- Carries a motorcycle's rear wheel from the left. It slides at least 15 mm on the front arm for belt tension.
- Datum: wheel centre; x forward, y up, "out" to the left.
- Bearing holder: 100 mm spigot, flange on a face 60 out, six M8 screws on a 130 mm circle.
- Caliper: on a face 110 out; two 11 mm fitted M10 bolts at 92 mm radius, 6.5 degrees below and 36.5 above forward.
- Turning parts: tyre, 667 x 300 mm; rim, 425 mm inside, 489 at its edge, 159 out; disc, 286 mm, 149 out; pulley, 326 mm, 196 to 231 out.
- Front arm: face 168 out; M12 threads at (388, ±27) and (500, ±24); 18 x 70 keys at x 402 and 500, 5.5 proud.
- Tension bolt: pushes rearward at x 336, 145 out.
- Hose clips: two M5.
- 9 kN upward at the wheel.
- All weather. 60 a year.

The arm starts inside the rim and ends outside it, so it has to be cranked. The head, 160 mm across and 50 thick, fills the space between holder and caliper. The arm then turns outward inside the rim and runs forward as a 47 mm thick blade, 9 mm clear of the rim's edge. The pothole twists the crank with about 1,710 N m. Its web of roughly 30 x 130 mm sees some 50 MPa, so 6061-T6 is ample. It is milled from billet and polished.

Four slots, 32 x 13 mm, let the arm slide 10 mm each way past its bolts. Two grooves, 6 mm deep, follow the keys with 0.04 mm of play; the rear one is 90 mm long, and the front one runs out through the arm's end. A ridge on the inner face takes the tension bolt's push.

Hub bore, joint face and grooves are cut in one set-up, because nothing else keeps the belt straight. The caliper's holes are reamed to 11 mm for 14 mm of depth, then threaded M10. A shallow pocket lies behind the ridge.

CAD program (CadQuery, mm):

```python
"""Rear arm."""

import cadquery as cq
import math

PITCH = {4: 0.7, 5: 0.8, 6: 1, 8: 1.25, 10: 1.5, 12: 1.75}
CLEAR = {4: 4.5, 5: 5.5, 6: 6.6, 8: 9, 10: 10.5, 12: 13}
TAPPED = {"rim": 14, "cap": 15, "disc": 17, "pulley": 23, "flange": 10, "holder": 20, "caliper": 33, "pin": 16, "joint": 29, "lug": 25, "clip": 10}  # thread depths
CORNER = 5
HOLDER_D = 100
HOLDER_SCREWS, HOLDER_SCREW_R = 6, 65
HEAD_R, HEAD_FACE, HEAD_BACK, SIDE, OUTSIDE, EDGE = 80, -60, -110, 168, -215, 5
REAR_OUTLINE = [(0, HEAD_R), (130, HEAD_R), (340, 60), (538, 34), (538, -34), (310, -63), (0, -50)]
REAR_CORNERS = [300, 300, 20, 20, 300]
CRANK = [(0, HEAD_FACE), (192, HEAD_FACE), (214, -SIDE), (600, -SIDE), (600, OUTSIDE), (180, OUTSIDE), (172, HEAD_BACK), (0, HEAD_BACK)]
CRANK_CORNERS = [55, 15, 5, 5, 25, 15]
POCKET, POCKET_DEPTH = [(273, 3), (273, -35), (299, -45), (299, 13)], 12
RIDGE_FROM, RIDGE_TO, RIDGE_TOP, RIDGE_CORNERS = 312, 336, -127, [7, 10, 10, 7]
CLIP_HOLES = [(302, -53), (347, -50)]  # M5, for the brake hose's clips
ADJUST = 10
JOINT_BOLTS = [(388, 27), (388, -27), (500, -24), (500, 24)]
KEYS = [(402, 0), (500, 0)]
KEY_L = 70
KEY_W = 18
KEY_SLOT = 6
CALIPER_ANGLE = -43.5
BRACKET_R, BRACKET_ANGLES, FITTED_HOLE, FITTED_DEPTH = 92, (37, 80), 11, 14  # reamed for DIN 609 fitted bolts, which are reached through the disc's windows


def polar(r, angle):
    return r * math.cos(math.radians(angle)), r * math.sin(math.radians(angle))


def level(z):
    return cq.Workplane("XY", origin=(0, 0, z))


def drilled(d, depth):
    """The room of a blind hole under z = 0, with the drill's point."""
    tip = -depth - d / 2 / math.tan(math.radians(70))
    return (
        cq.Workplane("XZ")
        .polyline([(0, 0), (d / 2, 0), (d / 2, -depth), (0, tip)])
        .close()
        .revolve(360, (0, 0, 0), (0, 1, 0))
    )


def tapped(m, depth, pitch=None):
    """The room of a blind thread, drilled three pitches deeper."""
    pitch = pitch or PITCH[m]
    thread = cq.Workplane("XY").circle(m / 2).extrude(-depth)
    return thread.union(drilled(round(m - pitch, 1), depth + 3 * pitch))


def rounded(plane, points, radii):
    """An open path through the points, with an arc at each inner corner."""
    points = [cq.Vector(p) for p in points]
    path = cq.Workplane(plane).moveTo(points[0].x, points[0].y)
    for before, corner, after, r in zip(points, points[1:], points[2:], radii):
        u = (before - corner).normalized()
        v = (after - corner).normalized()
        half = u.getAngle(v) / 2
        start = corner + u * (r / math.tan(half))
        end = corner + v * (r / math.tan(half))
        middle = corner + (u + v).normalized() * (r / math.sin(half) - r)
        path = path.lineTo(start.x, start.y).threePointArc((middle.x, middle.y), (end.x, end.y))
    return path.lineTo(points[-1].x, points[-1].y)


BRACKET_HOLES = [polar(BRACKET_R, angle + CALIPER_ANGLE) for angle in BRACKET_ANGLES]


def side_outline():
    """The arm's outline with its round head, and a fillet where the lower side meets the head."""
    r = 15
    last = cq.Vector(REAR_OUTLINE[-1])
    along = (cq.Vector(REAR_OUTLINE[-2]) - last).normalized()
    out = cq.Vector(along.y, -along.x)
    height = last.dot(out) + r
    centre = out * height + along * math.sqrt((HEAD_R + r) ** 2 - height**2)
    on_side = centre - out * r
    on_head = centre * (HEAD_R / (HEAD_R + r))
    middle = centre - (out + centre.normalized()).normalized() * r
    return (
        rounded("XY", REAR_OUTLINE[:-1] + [(on_side.x, on_side.y)], REAR_CORNERS)
        .threePointArc((middle.x, middle.y), (on_head.x, on_head.y))
        .threePointArc((-HEAD_R, 0), (0, HEAD_R))
        .close()
    )


def rear_arm_body():
    # the crank clears the rim on one side, brake and pulley on the other
    crank = rounded("XZ", CRANK, CRANK_CORNERS).close().revolve(360, (0, 0, 0), (0, 1, 0))
    # the tension bolt pushes on this ridge
    ridge = (
        rounded(
            "XZ",
            [(RIDGE_FROM - 10, -SIDE), (RIDGE_FROM, -SIDE), (RIDGE_FROM, RIDGE_TOP),
             (RIDGE_TO, RIDGE_TOP), (RIDGE_TO, -SIDE), (RIDGE_TO + 10, -SIDE)],
            RIDGE_CORNERS,
        )
        .lineTo(RIDGE_TO, -SIDE - 5)
        .lineTo(RIDGE_FROM, -SIDE - 5)
        .close()
        .extrude(HEAD_R, both=True)
    )
    side = side_outline().extrude(OUTSIDE - 10)
    return crank.union(ridge).intersect(side).edges().fillet(EDGE)


def side_pocket():
    pocket = cq.Sketch().polygon(POCKET + POCKET[:1]).vertices().fillet(CORNER + 1).reset()
    return level(-SIDE).placeSketch(pocket).extrude(-POCKET_DEPTH)


def adjusting(places, length, width, depth):
    """Slots in which something of that length has the adjuster's travel."""
    return level(-SIDE).pushPoints(places).slot2D(length + 2 * ADJUST, width).extrude(-depth)


arm = (
    rear_arm_body()
    .cut(side_pocket())
    .cut(adjusting(KEYS, KEY_L, KEY_W + 0.04, KEY_SLOT))
    .cut(adjusting(JOINT_BOLTS, 12, CLEAR[12], -OUTSIDE))
    .cut(level(HEAD_FACE).circle(HOLDER_D / 2).extrude(HEAD_BACK - HEAD_FACE))
)

holder_screws = level(HEAD_FACE).polarArray(HOLDER_SCREW_R, 0, 360, HOLDER_SCREWS)
arm = arm.cut(holder_screws.circle(8 / 2).extrude(-TAPPED["holder"]))
arm = arm.cut(holder_screws.circle(6.8 / 2).extrude(HEAD_BACK - HEAD_FACE))

clip_hole = tapped(5, TAPPED["clip"])
for x, y in CLIP_HOLES:
    arm = arm.cut(clip_hole.translate((x, y, -SIDE)))

bracket_hole = (
    drilled(FITTED_HOLE, FITTED_DEPTH)
    .union(tapped(10, TAPPED["caliper"]))
    .rotate((0, 0, 0), (1, 0, 0), 180)
)
for x, y in BRACKET_HOLES:
    arm = arm.cut(bracket_hole.translate((x, y, HEAD_BACK)))

result = arm
```
